- Job: ends the tilt of a truck's steering arm. One pair meets the arm when it stands up, another when it is down.
- Mounting: on the inner faces of two 10 mm steel plates that stand 63 mm apart.
- Arm: a steel box section 60 mm wide with 3 mm walls and R4.5 corners, centred between the plates. Its flat back does the touching.
- The upright pair meets the lowest 16 mm of that back, around 32 mm below the tilt axis. The other pair meets it 66 mm above the axis.
- Keep 30 mm free in the middle for a gas spring and cables.
- Load: 300 N on the handle, 370 mm from the axis, so 300 × 370 / 32 = 3.5 kN on the upright pair.
- 1,200 a year.

Each upright stop takes half of 3.5 kN, about 1.7 kN. A plain block is enough: 16 mm square bar in S355, sawn 14 mm long and welded to the plate by one end.

The 14 mm length crosses the 1.5 mm gap beside the arm and reaches 12.5 mm in behind it, of which 8 mm lie on the flat of its back. It therefore bears next to the arm's side wall, where the thin section is stiff. Two facing blocks leave 35 mm between them, more than the 30 asked for.

The 16 mm side matches the strip of the arm's back that is available at its foot. Contact pressure is 1,730 / (8 × 16) = 14 MPa, so the paint will mark before the steel does.

The lower position has twice the lever and half the force, so the same block serves all four places. A square may be turned any of four ways about its length, but not laid on its side, where it measures 14 mm one way instead of 16. The welding jig therefore holds a sawn end against the plate, and sets the block's place and angle.

CAD program (FreeCAD, mm):

```python
"""Tiller stop."""

import FreeCAD as App
import Part
from FreeCAD import Vector

TILT_STOP = (16, 14)


def square_bar(side, length):
    return Part.makeBox(side, side, length, Vector(-side / 2, -side / 2, -length / 2))


def make_tiller_stop():
    return square_bar(*TILT_STOP)


result = make_tiller_stop()
Part.show(result)
```
